- Housing that holds a prosthetic thumb to the palm frame and contains the worm drive for its swing.
- Datum: z is the swing axis, the worm lies along x at y −14.4; mm.
- Frame: flat face at y −21.6; M2 screws come through it at (x,z) (−7.5,−7.3), (8,−7.3), (−1.5,7.3).
- Thumb bracket: 12 wide, hub radius 6.5, on a 4 mm shaft 20 long in two flanged bushes 5.5 x 4; the flange, 9.5 across, takes 0.75 of the 4 and lies outside.
- Wheel sector on that shaft: tip radius 10.4, 6.5 wide.
- Worm: 11.2 across, 9 long, centred at x 0. A 9 x 4 thrust bearing goes on each side of a wall beyond its −x end, with a 5.5 x 3 bush between.
- Gear motor: 12 across, face at x 11.2, with a cap 4 long in front, held by a crosswise M2 screw.
- A 3 mm pin on the bracket, radius 8.5, travels from 198° to 108°; stop it 2° beyond each end.
- Load: 10 N at 70 from the axis; 520 N along the worm in a blow.
- 200 yearly.

Worm and wheel need a true centre distance, so one block holds both axes. 7075 gives the thin walls strength, and 200 a year suits milling; it is anodised afterwards.

The inner bearing, worm and cap go in from the motor side, the bush and outer bearing from the other end. One stepped bore takes them: 12.03 mm for cap and worm, 9.1 mm for the inner bearing, 5.5 mm for the bush. The motor stays outside, screwed to the cap. A 3.2 mm end wall stands between the two thrust bearings and takes the worm's force both ways.

Two ears, 3.15 mm thick, carry the shaft's bushes. The gap of 12.3 mm leaves the bracket 0.15 mm to each ear, but the bushes stand 0.1 mm into it, so the side play is 0.05 mm at each side. A window 7.2 mm wide lets the sector reach the worm.

A curved notch in each ear, 4.2 mm wide, gives the pin 94° of travel, 2° beyond each end of the swing.

The M2 threads are 6.2 mm deep. They pass close beside the bore, which makes their position critical.

The part in FreeCAD (millimetres):

```python
"""Thumb base."""

import math
import FreeCAD as App
import Part
from FreeCAD import Vector

RUN = 0.03  # play of the motor's cap in the bore
SIDE = 0.15  # gap between the bracket and each ear
LEAD_IN = 0.4  # chamfer at the mouth of a fork
CLEAR = {1.6: 1.8, 2: 2.2, 3: 3.4, 4: 4.3}  # ISO 273 clearance holes
CORNER = 2.1  # inside corners of milled pockets
THUMB_MOTOR_D = 12
WORM_THRUST_D = 9
WORM_THRUST_H = 4
SWING_RANGE = 90
MODULE = 0.8
SWING_TEETH = 24
WORM_D = 9.6
WORM_L = 9
SWING_CENTRES = (MODULE * SWING_TEETH + WORM_D) / 2
CASE_W = 18.6
CASE_R = 7.2
CASE_WALL = 3.2
CASE_EAR = 5.5
MESH_WINDOW = (19, 7.2)
MESH_FLOOR = 4
WORM_SEAT = -WORM_L / 2 - WORM_THRUST_H
CASE_FAR = WORM_SEAT - CASE_WALL
MOTOR_FACE, CAP_L, CAP_SCREW_SEAT = 11.2, 4, 7.5
BASE_SCREWS = [(-7.5, -7.3), (8, -7.3), (-1.5, 7.3)]  # (x, z) in the flat face
THUMB_BUSH_D = 5.5
BRACKET_W = 12
STOP_D = 3
STOP_R = 8.5
STOP_TURN = 198
OVERRUN = 2
EAR_GAP = BRACKET_W + 2 * SIDE
HEAD_ROOM = 4.4
FAR = 120


def belt(*wheels):
    """The face inside a band laid anticlockwise round wheels (x, y, radius). Radius 0 is a corner, a negative one a hollow."""
    runs = []
    for (x, y, r), (u, v, s) in zip(wheels, wheels[1:] + wheels[:1]):
        heading = math.atan2(v - y, u - x) + math.asin((r - s) / math.hypot(u - x, v - y))
        out = Vector(math.sin(heading), -math.cos(heading), 0)
        centre = Vector(u, v, 0)
        runs.append((Vector(x, y, 0) + out * r, centre + out * s, centre, s))
    edges = []
    for (start, end, centre, radius), following in zip(runs, runs[1:] + runs[:1]):
        edges.append(Part.LineSegment(start, end).toShape())
        if radius:
            middle = (end + following[0]) * 0.5 - centre
            middle.normalize()
            edges.append(Part.Arc(end, centre + middle * abs(radius), following[0]).toShape())
    return Part.Face(Part.Wire(edges))


def polar(radius, angle):
    return Vector(radius * math.cos(math.radians(angle)), radius * math.sin(math.radians(angle)), 0)


def arc_slot(radius, first, last, width):
    """The face of a round-ended slot along an arc about the origin."""
    half, middle = width / 2, (first + last) / 2
    inner, outer = radius - half, radius + half
    arcs = [
        (polar(outer, first), polar(outer, middle), polar(outer, last)),
        (polar(outer, last), polar(radius, last) + polar(half, last + 90), polar(inner, last)),
        (polar(inner, last), polar(inner, middle), polar(inner, first)),
        (polar(inner, first), polar(radius, first) + polar(half, first - 90), polar(outer, first)),
    ]
    return Part.Face(Part.Wire([Part.Arc(*points).toShape() for points in arcs]))


def pocket(x, y, length, width, depth):
    """A milled pocket from its low x and its floor at y, centred on z = 0."""
    box = Part.makeBox(length, depth, width, Vector(x, y, -width / 2))
    upright = [e for e in box.Edges if abs(e.Vertexes[0].Y - e.Vertexes[1].Y) > depth / 2]
    return box.makeFillet(CORNER, upright)


def rod(d, start, way, length):
    return Part.makeCylinder(d / 2, length, Vector(*start), Vector(*way))


TAP_DEPTH = 6.2  # of blind holes


def flared(width, floor, top):
    """The gap of a fork, with a lead-in at its crown."""
    half = width / 2
    points = [(-half, floor), (half, floor), (half, top - LEAD_IN), (half + 2 * LEAD_IN, top + LEAD_IN), (-half - 2 * LEAD_IN, top + LEAD_IN), (-half, top - LEAD_IN)]
    profile = Part.makePolygon([Vector(-FAR, y, z) for z, y in points + points[:1]])
    return Part.Face(profile).extrude(Vector(2 * FAR, 0, 0))


CAP_SCREW = MOTOR_FACE - CAP_L / 2


def case_side(centres, travel, end, shoulder):
    """The ends of a notch in each ear stop the bracket's pin, just beyond the joint's range."""
    floor, inset = CASE_R - centres, 2 * math.degrees(math.asin((CORNER - STOP_D / 2) / 2 / STOP_R))
    first, last = STOP_TURN - travel - OVERRUN, STOP_TURN + OVERRUN
    horns = [polar(STOP_R + 1.2, first - 26), polar(STOP_R + 1.2, first), polar(STOP_R, (first + last) / 2), polar(STOP_R + 1.6, last)]
    side = belt((CASE_FAR, floor, 0), (CASE_FAR, floor - 2 * CASE_R, 0), (end, floor - 2 * CASE_R, 0), (end, shoulder - centres, 0),
                (end - 0.5, shoulder - centres + CORNER, -CORNER), (CASE_EAR, 1.5, 0), *((p.x, p.y, 0) for p in horns))
    return side.cut(arc_slot(STOP_R, first + inset, last - inset, 2 * CORNER)).Faces[0]


BASE_CASE = (SWING_CENTRES, SWING_RANGE, MOTOR_FACE, CASE_R)
BASE_GAP_END = MOTOR_FACE + 2 * CORNER


def worm_case(sizes, gap_end):
    """One bore for worm and motor cap, an end wall between the two thrust bearings, and two ears for the wheel's shaft."""
    side, centres = case_side(*sizes), sizes[0]
    top = max(v.Y for v in side.Vertexes)
    part = side.translated(Vector(0, 0, -CASE_W / 2)).extrude(Vector(0, 0, CASE_W))
    cuts = [
        rod(THUMB_BUSH_D, (0, 0, -FAR / 2), (0, 0, 1), FAR),
        flared(EAR_GAP, 0, top),
        pocket(gap_end - FAR, CASE_R - centres, FAR, EAR_GAP, centres),
        pocket(-MESH_WINDOW[0] / 2, MESH_FLOOR - centres, *MESH_WINDOW, centres),
    ]
    for d, start in ((THUMB_MOTOR_D + RUN, -WORM_L / 2 - 0.4), (WORM_THRUST_D + 0.1, WORM_SEAT), (THUMB_BUSH_D, CASE_FAR)):
        cuts.append(rod(d, (start, -centres, 0), (1, 0, 0), FAR))
    for d, z in ((CLEAR[2], 0), (HEAD_ROOM, CAP_SCREW_SEAT)):
        cuts.append(rod(d, (CAP_SCREW, -centres, z), (0, 0, 1), FAR))
    for tool in cuts:
        part = part.cut(tool)
    return part.removeSplitter()


case = worm_case(BASE_CASE, BASE_GAP_END)
part = case.cut([rod(2, (x, -SWING_CENTRES - CASE_R, z), (0, 1, 0), TAP_DEPTH) for x, z in BASE_SCREWS])

result = part.removeSplitter()
Part.show(result)
```
